- Seals the bore, both flange joints and the stem holes of a DN150 butterfly valve; nothing behind it may get wet.
- Datum: where pipe and stem axes cross.
- Body: 168 mm bore; lip seats 32 mm either side of mid-plane and 201 mm across, with an inward groove 4.5 × 2.5 mm at their edge; 35 mm neck bore; a notch for a 21 mm tab.
- Under the lips the body's continuous walls lie at radii 84 to 88, 93.3 to 96.3 and beyond 100.5 mm.
- Flanges stop 35 mm from mid-plane.
- Disc: 151 mm spherical rim; flat hub ends, 44 mm across, at ±71 mm on the stem axis. Shut, it may sag 2 mm and sit 1.6° off.
- Stem journal below: 19.9 mm. Bush nose above: 28 mm, its shoulder at 90 mm.
- Water and dilute chemicals, 10 bar, 0 to 60 °C.
- 5,000 a year.

EPDM suits water and dilute chemicals, and compression moulding suits a thick ring at this volume.

The crest is 148.5 mm in diameter, so the disc squeezes it by 1.25 mm all round. A rim 1.6° off shut moves 2.1 mm; with 2 mm of sag that makes about 4 mm. A crest 12 mm wide gives 6 mm each way.

Flat pads at 69.5 mm meet the hub ends with 1.5 mm of squeeze. The stem holes are 0.4 mm a side smaller than journal and bush nose, and a collar fills the neck up to the bush.

The lips are 4 mm thick and stand 1 mm proud of the flange stop. Two 0.5 mm sealing ribs, at radii 85.5 and 94 mm, lie over solid walls of the body, where they are backed up.

Beads hold the lips in their grooves. A full ring of bead would be hard to strip from the mould, so each lip has four lengths of 38 mm.

The model, in FreeCAD:

```python
"""Liner. The pipe runs along z and the stem along y, with the bush toward +y; the origin is where the two axes cross."""

from math import radians, tan
import FreeCAD as App
import Part
from FreeCAD import Vector

CORE_DRAFT = 0.6
PLAY = 0.2
SLOPE = tan(radians(CORE_DRAFT))
BODY_BORE = 168
NECK_BORE = 35
RING_D = 209
CREST_D, CREST_W, MOUTH_D, LIP_D, LIP_X, LIP_T = 148.5, 12, 152, 201, 32, 4
BEAD_W, BEAD_H, FACE_RIBS, FACE_RIB_R, FACE_RIB_H = 4.5, 2.5, (85.5, 94), 1.5, 0.5
BEADS, BEAD_L = 4, 38  # each bead is parted into lengths that strip from the mould
TAB_W, TAB_T, TAB_REACH = 21, 3.5, 115
SEAT_Z, SEAT_R, COLLAR_Z = 69.5, 25, 90
HUG = 0.4  # the liner grips journal and bush by this much a side
STEM_W = 20
JOURNAL_D = STEM_W - PLAY / 2
BUSH_NOSE_D = 28

ORIGIN, Y, Z = Vector(0, 0, 0), Vector(0, 1, 0), Vector(0, 0, 1)


def liner_back():
    """Half of the face on which the liner lies in the body: bore, lip and bead, as radius and distance from the middle."""
    bore, lip = BODY_BORE / 2, LIP_D / 2
    return [(bore, 0), (bore + LIP_X * SLOPE, LIP_X), (lip - BEAD_W, LIP_X), (lip - BEAD_W, LIP_X - BEAD_H), (lip, LIP_X - BEAD_H)]


face, wall = LIP_X + LIP_T, MOUTH_D / 2 + 1

half = [(CREST_D / 2, CREST_W / 2), (MOUTH_D / 2, face), (LIP_D / 2, face), *reversed(liner_back())]
section = half + [(r, -x) for r, x in reversed(half[:-1])]
outline = Part.makePolygon([Vector(r, 0, x) for r, x in section + section[:1]])
liner = Part.Face(outline).revolve(ORIGIN, Z, 360)
mouth_edges = [
    e for e in liner.Edges
    if isinstance(e.Curve, Part.Circle) and abs(e.Curve.Radius - MOUTH_D / 2) < 1e-4
]
liner = liner.makeFillet(2.5, mouth_edges)

rib_x = face + FACE_RIB_H - FACE_RIB_R
ribs = [Part.makeTorus(r, FACE_RIB_R, Vector(0, 0, x)) for r in FACE_RIBS for x in (-rib_x, rib_x)]
liner = liner.fuse(ribs)

# gaps in the beads
bead = Part.makeBox(
    2 * BEAD_W, BEAD_L, 2 * LIP_X,
    Vector((LIP_D - BEAD_W) / 2 - BEAD_W, -BEAD_L / 2, -LIP_X),
)
beads = [bead.rotated(ORIGIN, Z, i * 360 / BEADS) for i in range(BEADS)]
base = Vector(0, 0, -LIP_X)
gaps = Part.makeCylinder(RING_D / 2, 2 * LIP_X, base)
gaps = gaps.cut(Part.makeCylinder(LIP_D / 2 - 2 * BEAD_W, 2 * LIP_X, base))
gaps = gaps.cut(beads)
liner = liner.cut(gaps).removeSplitter()

# pads for the disc's hub, and the collar in the neck
pad = Part.makeCone(SEAT_R, SEAT_R + 4, wall - SEAT_Z, Vector(0, SEAT_Z, 0), Y)
collar = Part.makeCylinder(NECK_BORE / 2, COLLAR_Z - wall, Vector(0, wall, 0), Y)
liner = liner.fuse([pad, pad.mirror(ORIGIN, Y), collar])

bush_hole = Part.makeCylinder(BUSH_NOSE_D / 2 - HUG, COLLAR_Z, ORIGIN, Y)
journal_hole = Part.makeCylinder(JOURNAL_D / 2 - HUG, COLLAR_Z, ORIGIN, -Y)
liner = liner.cut([bush_hole, journal_hole])

# tab
tab_root = LIP_D / 2 - BEAD_W
tab = Part.makeBox(TAB_REACH - tab_root, TAB_W, TAB_T, Vector(tab_root, -TAB_W / 2, face - TAB_T))
tab = tab.makeFillet(3, [e for e in tab.Edges if e.BoundBox.ZLength > TAB_T / 2])

result = liner.fuse(tab).removeSplitter()
Part.show(result)
```
